Behind a 5 mm acrylic plate at the top of a post, something must receive the screws of three motor brackets and tie them into one row. Measure up the plate from its lower edge, and sideways from its middle.

- Six 3.5 mm tapping screws come through the plate, 54 mm up, at ±15, ±45 and ±75 mm. They reach 10 mm behind it.
- The timber post stands behind the plate. Its top lies 37 mm up at the plate and rises 0.7 mm for each millimetre further back.
- Cords cross behind the plate from 81 mm up.
- Each pair of screws pulls with less than 20 N.
- The motors in front run 40 K above the room, with the plate and a 4 mm bracket between.
- The screws may be removed for service.

Four are needed a year.

Tapping screws would crack acrylic, so the bar is PETG, which is tough enough to take their threads and to be unscrewed again. The plate and brackets keep the motors' heat off it. For four pieces, a filament print needs no tool; it lies flat on its broad face, with a brim against lifting ends.

The bar is 12 mm thick, 2 mm more than the screws reach. A solid bar would give the screws no way in for those 10 mm, so six 3 mm pilots run right through the bar, on its centre line, at ±15, ±45 and ±75 mm from its middle. Its 16 mm width leaves 6.5 mm beside each pilot, so the screws don't burst the edge.

The post limits it below. The bar's lower edge is 46 mm up, and at its back face the post's top has risen to 45 mm, so there is about 1 mm between them. Its upper edge, at 62 mm, stays 19 mm under the cords. It is 224 mm long, with 3 mm radii at the corners.

CAD program (CadQuery, mm):

```python
"""Head bar. The origin is the middle of its face against the plate, 54 mm up from the plate's lower edge; x runs sideways, y down the plate, z back from it."""

import cadquery as cq

BAR_L = 224
BAR_W = 16
BAR_T = 12
BAR_SCREWS = (-75, -45, -15, 15, 45, 75)            # from the bar's middle
PRINT_PILOT = 3                                     # for a plate screw in a print

result = (
    cq.Workplane("XY")
    .rect(BAR_L, BAR_W)
    .extrude(BAR_T)
    .edges("|Z")
    .fillet(3)
    .cut(                                           # pilots, right through
        cq.Workplane("XY")
        .pushPoints([(x, 0) for x in BAR_SCREWS])
        .circle(PRINT_PILOT / 2)
        .extrude(BAR_T)
    )
)
```
